- Carries a robot's forearm and tilts it about the elbow when a rear link pulls or pushes.
- Datum: the elbow axis at the middle plane; x to the rear, y across, z up.
- Elbow shaft: a tight fit at both sides, 50 mm on one and 52 on the other, each over 40 mm. Its collar and a loose sleeve meet the lever at y = ±64; the arm's fork begins at ±68.
- Link: its pin lies at x = 280, z = −75. The eye is 62 mm wide and 84 across; the pin's ends are 45 mm thick, from y = ±34 to ±64.
- Gear case: rests at z = 60, from x = −72 to 62. M12 threads at (−42, ±41), (42, ±15), (42, ±44); 10 mm dowels at (0, ±30).
- Stretched out, the underside meets two 30 mm buffers at x = 142, y = ±34.
- Zero pin: with the forearm square to the arm, a 6 mm pin through the fork's leg at +y enters the lever at x = −58, z = −36, to zero the joint's encoder.
- Loads: link 28 kN, forearm moment 3,500 N m at peak.
- Dust, splashes; 400 a year.

It rides on the moving arm, so it is cast in A356 rather than iron. At 400 a year a sand mould with a core suits its hollow shape. With straight outer walls on beam and hub the pattern would tear the sand, so they have 1.5° of draft from the middle plane outward. This takes 1.5 mm off the beam's top and underside at its sides, and 0.9 mm at the buffers, which yield to the slope. The saddle is cast 4 mm higher, which leaves 2.4 mm at its sides, and is milled flat at z = 60.

The beam is a box 112 mm wide and 110 deep. Its side walls grow inward from 17 to 32 mm toward the link's lugs, where the 28 kN comes in. Beam and lug meet in a hollow of 28 mm radius, because a sharper one would crack as the casting cools. The floor is open above the link, but closed where the buffers press.

The forearm's moment tips the gear case about its front edge, so four of the six screws sit at the rear: 3,500 / 0.114 / 4 = 7.7 kN each, well under their 50 kN preload. They enter from below and clamp 34 mm of metal on washers.

Shaft and pin bores are bored in line. The slot leaves 3 mm on each side of the eye.

CAD program (CadQuery, mm):

```python
"""Elbow lever."""

import math
import cadquery as cq

LEVER, LEVER_DROP = 290, 15  # from the elbow axis to the link's pin; that line's angle below the forearm's
ZERO_PIN = 6  # a pair of reamed holes across each joint takes the pin or gauge by which its encoder is zeroed
DOWEL_FIT = 0.015  # comes off the hole in which a dowel is fast
LEAD_IN = 0.8
DRAFT = 1.5
CLEARANCE = {3: 3.4, 4: 4.5, 5: 5.5, 6: 6.6, 8: 9, 10: 11, 12: 13.5}
TAPER_BEARINGS = {"32007": (35, 62, 18, 14), "32010": (50, 80, 20, 15.5)}  # bore, outside, width, outer ring's width
OPEN_STOP = 142
OPEN_STOP_W = 44
FORK_IN, FORK_OUT = 34, 64
EYE_R = 42
PIN_HEAD_D = 45
ELBOW_HUB = 64
ELBOW_LAND, ELBOW_STEP_D = 40, 52  # the shaft is tight in the lever over this length at each side, and thicker at +y
LEVER_PIN = (LEVER * math.cos(math.radians(LEVER_DROP)), -LEVER * math.sin(math.radians(LEVER_DROP)))
LEVER_HALF, LEVER_TOP, LEVER_LOW, LEVER_FRONT, LUG_END_R = 56, 58, -52, -72, 35
THROAT_R, THROAT_Z = 28, -34  # the hollow between beam and lug, and its crown: a sharper one cracks in a sand casting
CHANNEL_HALF, THROAT_IN, THROAT_X = 39, 24, 172  # the walls thicken inward toward the hollow
SADDLE_TOP, SADDLE_END = 60, 62
SADDLE_STOCK = 4  # cast on top of the saddle, and milled off


def belt(plane, circles):
    """The outline that a belt takes, anticlockwise, round circles (x, y, r); a negative r is a hollow curve."""
    normals = [
        math.atan2(v - y, u - x) - math.acos((r - s) / math.hypot(u - x, v - y))
        for (x, y, r), (u, v, s) in zip(circles, circles[1:] + circles[:1])
    ]

    def spot(k, t):
        x, y, r = circles[k]
        return (x + r * math.cos(t), y + r * math.sin(t))

    outline = plane.moveTo(*spot(0, normals[-1]))
    for k, (_, _, r) in enumerate(circles):
        start, end = normals[k - 1], normals[k]
        turn = (end - start) % math.tau if r > 0 else -((start - end) % math.tau)
        if r:
            outline = outline.threePointArc(spot(k, start + turn / 2), spot(k, end))
        if k + 1 < len(circles):
            outline = outline.lineTo(*spot(k + 1, end))
    return outline.close()


def spin(profile, x=0, z=0):
    """Revolves a section of (r, y) about the line along y through (x, z)."""
    return cq.Workplane("XY", origin=(x, 0, z)).polyline(profile).close().revolve(360, (0, 0), (0, 1))


SADDLE_BOLTS = [(x, s * y) for x, y in ((-42, 41), (42, 15), (42, 44)) for s in (-1, 1)]  # the forearm's weight pulls on the rear four
J3_ZERO = (-58, -36)  # on the elbow lever, with the forearm square to the lower arm


def lever_casting():
    """In the fastest lift the link pulls with 28 kN."""
    x, z = LEVER_PIN
    end = x + LUG_END_R
    throat = (x - LUG_END_R - THROAT_R, THROAT_Z - THROAT_R, -THROAT_R)
    beam = (
        belt(cq.Workplane("XZ"), [(0, LEVER_LOW + 6, 6), (168, LEVER_LOW + 20, 20), throat, (x, z, LUG_END_R), (end - 30, LEVER_TOP - 30, 30), (0, LEVER_TOP - 6, 6)])
        .extrude(LEVER_HALF, taper=DRAFT)
        .faces("<Y").edges().fillet(3)
    )
    hub = belt(
        cq.Workplane("XZ"),
        [(LEVER_FRONT + 20, -34, 20), (SADDLE_END - 20, -34, 20), (SADDLE_END, SADDLE_TOP + SADDLE_STOCK, 0), (LEVER_FRONT, SADDLE_TOP + SADDLE_STOCK, 0)],
    ).extrude(ELBOW_HUB - 3, taper=DRAFT)
    # begins inside the beam's drafted walls, so no ledge catches the sand
    lug = (
        belt(cq.Workplane("XZ").workplane(offset=LEVER_HALF - 4), [(x, z, LUG_END_R - 2), (end - 12, 16, 10), (x - LUG_END_R + 12, 16, 10)])
        .extrude(FORK_OUT - LEVER_HALF + 2, taper=5)
        .faces("<Y").edges().fillet(3)
    )
    hub_boss = spin([(0, 5 - ELBOW_HUB), (37, 5 - ELBOW_HUB), (35, -ELBOW_HUB), (0, -ELBOW_HUB)])
    pin_boss = spin([(0, 4 - FORK_OUT), (29, 4 - FORK_OUT), (28, -FORK_OUT), (0, -FORK_OUT)], x, z)

    half = [(SADDLE_END + 20, CHANNEL_HALF - 15, 15), (THROAT_X - 56, CHANNEL_HALF - 40, 40), (THROAT_X, THROAT_IN + 40, -40), (400, THROAT_IN, 0)]
    plan = belt(cq.Workplane("XY", origin=(0, 0, -150)), [*((u, -v, r) for u, v, r in half), *half[::-1]]).extrude(250)
    channel = (
        belt(cq.Workplane("XZ"), [(SADDLE_END + 12, LEVER_LOW + 20, 8), (end - 10, LEVER_LOW + 12, 0), (end - 34, LEVER_TOP - 36, 24), (SADDLE_END + 20, LEVER_TOP - 28, 16)])
        .extrude(LEVER_HALF, both=True)
        .intersect(plan)
    )
    fork = (
        belt(cq.Workplane("XZ"), [(x, z, EYE_R + 5), (x, -200, EYE_R + 5), (400, z, EYE_R + 5)])
        .extrude(FORK_IN, both=True)
        .faces("<Y or >Y").edges().fillet(6)
    )
    # ahead of it the floor meets the buffers
    slot_start = OPEN_STOP + OPEN_STOP_W / 2
    slot = (
        cq.Workplane("XY", origin=(slot_start, 0, -100))
        .box(x - slot_start, 2 * THROAT_IN, 100, centered=(False, True, False))
        .edges("|Z").fillet(THROAT_IN - 2)
    )
    return (
        beam.union(hub).union(lug).union(hub_boss).union(pin_boss)
        .mirror("XZ", union=True)
        .cut(channel)
        .cut(fork)
        .cut(slot)
    )


# the saddle is milled flat
milled = cq.Workplane("XY", origin=(LEVER_FRONT - 5, 0, SADDLE_TOP)).box(
    SADDLE_END - LEVER_FRONT + 10, 2 * ELBOW_HUB + 10, SADDLE_STOCK + 5, centered=(False, True, False)
)

shaft_r, step_r, pin_r = TAPER_BEARINGS["32010"][0] / 2, ELBOW_STEP_D / 2, PIN_HEAD_D / 2
shaft_seat = spin([
    (0, -ELBOW_HUB),
    (shaft_r + LEAD_IN, -ELBOW_HUB),
    (shaft_r, LEAD_IN - ELBOW_HUB),
    (shaft_r, ELBOW_LAND - ELBOW_HUB),
    (step_r, ELBOW_LAND - ELBOW_HUB),
    (step_r, ELBOW_HUB - LEAD_IN),
    (step_r + LEAD_IN, ELBOW_HUB),
    (0, ELBOW_HUB),
])
pin_seats = spin([
    (0, -FORK_OUT),
    (pin_r + LEAD_IN, -FORK_OUT),
    (pin_r, LEAD_IN - FORK_OUT),
    (pin_r, FORK_OUT - LEAD_IN),
    (pin_r + LEAD_IN, FORK_OUT),
    (0, FORK_OUT),
], *LEVER_PIN)

lever = lever_casting().cut(milled).cut(shaft_seat).cut(pin_seats)

# on hardened washers, drawn to 50 kN (110 N m)
under = cq.Workplane(cq.Plane(origin=(0, 0, -54), xDir=(1, 0, 0), normal=(0, 0, -1)))
lever = lever.copyWorkplane(under).pushPoints(SADDLE_BOLTS).cboreHole(CLEARANCE[12], 25, 80, SADDLE_TOP + 54)

# dowels
top = cq.Workplane("XY", origin=(0, 0, SADDLE_TOP))
lever = lever.copyWorkplane(top).pushPoints([(0, -30), (0, 30)]).hole(10 - DOWEL_FIT, 14)

# zero pin
side = cq.Workplane("ZX", origin=(J3_ZERO[0], ELBOW_HUB - 3, J3_ZERO[1]))
lever = lever.copyWorkplane(side).hole(ZERO_PIN, 8)

result = lever
```
